A child's thumb presses this button on an egg-shaped remote to start and stop a toy, and it must be told from its neighbours by touch. It works through an opening of 7 x 10.4 mm with rounded corners, centred 43 mm from the egg's blunt end, in a shell 1.3 mm thick whose outer face there lies about 18 mm above the board-side seam plane and slopes down toward the tip (egg 58.5 mm long, 43 mm across, widest at 25.5 mm). Under it, on the same centre, a switch plunger 3.5 mm across ends 9.8 mm above the seam plane, moves 0.25 mm and needs 1.6 N; the button may neither fall out nor hold the switch down, and 200,000 are made a year.

The button is loose between shell and switch, so its shape alone has to keep it in place. It is moulded in ABS.

The cap is 6.6 x 10 mm, which leaves 0.2 mm all round in the opening. Its top follows the egg and stands 0.7 mm proud, so after 0.25 mm of travel the thumb still feels an edge. A winding groove, 0.45 mm wide and 0.2 mm deep, marks it by touch.

A flange 0.9 mm wide and 1 mm thick runs round the cap behind the shell. It overlaps the edge of the opening by 0.7 mm, so the button cannot come out. It also stays 0.3 mm clear of the shell's inner face, so tolerances do not press the switch by themselves.

A 3 mm stem reaches down to the plunger. It is narrower than the plunger's 3.5 mm and lies on its centre, and it widens toward the cap for draft.

CAD program (build123d, mm):

```python
"""Start button."""

import functools
import math
from build123d import *

DRAFT = 0.7
GROOVE_W, GROOVE_DEEP = 0.45, 0.2
EGG_L, EGG_R, EGG_WIDEST, EGG_TAPER, EGG_WALL = 58.5, 21.5, 25.5, 0.04, 1.3
ARROW_Y, ARROW_X, ARROW_W, ARROW_HEAD = 31.5, (3.8, 14.4), 6, (4.6, 7.8)
START_Y, START_SIZE, BUTTON_R = 43, (6.6, 10), 1.4
START_WAVE = [(0.2, 3.8), (-0.6, 1.6), (0.7, -1), (-0.2, -3.6)]  # a winding groove in the start button
BUTTON_PROUD = 0.7
BUTTON_FLANGE = 0.9
BUTTON_FLANGE_T = 1
BUTTON_STEM_D = 3
BUTTON_PLAY = 0.3  # between flange and shell, so that no key is held down
KEYS = {"start": (0, START_Y), "left": (-8.5, ARROW_Y), "right": (8.5, ARROW_Y)}
TACT_H = 7
REMOTE_BOARD_Z, REMOTE_BOARD_T = 1.6, 1.2
REMOTE_FACE = REMOTE_BOARD_Z + REMOTE_BOARD_T
LOW = (Align.CENTER, Align.CENTER, Align.MIN)
SLOPE = math.tan(math.radians(DRAFT))


def steps(a, b, count):
    return [a + (b - a) * k / count for k in range(count + 1)]


def pillars(points, d, tip, root):
    """Drafted round posts or holes along z, d across at the tip and wider at the root."""
    with BuildPart() as posts:
        with Locations(*[Location((*p, root), (180 * (tip < root), 0, 0)) for p in points]):
            Cone(d / 2 + SLOPE * abs(root - tip), d / 2, abs(root - tip), align=LOW)
    return posts.part


def grooves(paths, plane=Plane.XY):
    """Narrow round-ended strips along these paths."""
    with BuildSketch() as strips:
        for path in paths:
            for a, b in zip(path, path[1:]):
                SlotCenterPoint(((a[0] + b[0]) / 2, (a[1] + b[1]) / 2), b, GROOVE_W)
    return plane * strips.sketch


@functools.cache
def egg(side, inset=0.0):
    """The front or the rear half of the egg, smaller by inset all round."""
    point = lambda c, s: ((EGG_R - inset) * c * (1 - EGG_TAPER * max(s, 0) ** 2), EGG_WIDEST + ((EGG_L - EGG_WIDEST if s > 0 else EGG_WIDEST) - inset) * s)
    with BuildPart() as half:
        with BuildSketch():
            with BuildLine():
                Spline(*[point(math.sin(a), -math.cos(a)) for a in steps(0, 2 * math.pi, 24)[:-1]], periodic=True)
            make_face()
            split(bisect_by=Plane.YZ)
        revolve(axis=Axis((0, 0, 0), (0, -side, 0)), revolution_arc=180)
    return half.part


def button_outline(key, grow=0.0):
    with BuildSketch() as outline:
        if key == "start":
            with Locations((0, START_Y)):
                RectangleRounded(*START_SIZE, BUTTON_R)
        else:
            neck = ARROW_X[1] - ARROW_HEAD[0]
            half = [(ARROW_X[0], ARROW_W / 2), (neck, ARROW_W / 2), (neck, ARROW_HEAD[1] / 2)]
            with Locations((0, ARROW_Y)):
                Polygon(*[(x, -y) for x, y in half], (ARROW_X[1], 0), *half[::-1], align=None)
            fillet(outline.vertices().group_by(Axis.X)[0], BUTTON_R)
            fillet([v for v in outline.vertices() if v.X > neck + 0.1], 0.5)
            fillet([v for v in outline.vertices() if abs(v.Y - ARROW_Y) > ARROW_W / 2 + 0.1], 0.2)
            if key == "left":
                mirror(about=Plane.YZ, mode=Mode.REPLACE)
        if grow:
            offset(amount=grow)
    return outline.sketch


def button_prism(key, grow):
    with BuildPart() as prism:
        extrude(button_outline(key, grow).moved(Pos(0, 0, REMOTE_FACE + TACT_H)), EGG_R - TACT_H, dir=(0, 0, 1))
    return prism.part


def start_wave():
    with BuildPart() as wave:
        extrude(grooves([START_WAVE], Plane(origin=(0, START_Y, 0))), EGG_R + 1)
        add(egg(1, GROOVE_DEEP - BUTTON_PROUD), mode=Mode.SUBTRACT)
    return wave.part


key = "start"

with BuildPart() as flange:
    add(button_prism(key, BUTTON_FLANGE))
    add(egg(1, EGG_WALL + BUTTON_PLAY), mode=Mode.INTERSECT)
with BuildPart() as stem:
    add(pillars([KEYS[key]], BUTTON_STEM_D, REMOTE_FACE + TACT_H, EGG_R))
    add(egg(1, EGG_WALL / 2), mode=Mode.INTERSECT)
with BuildPart() as button:
    add(button_prism(key, 0))
    add(egg(1, -BUTTON_PROUD), mode=Mode.INTERSECT)
    add(flange.part)
    add(egg(1, EGG_WALL + BUTTON_PLAY + BUTTON_FLANGE_T), mode=Mode.SUBTRACT)
    add(stem.part)
    if key == "start":
        add(start_wave(), mode=Mode.SUBTRACT)

result = button.part
```
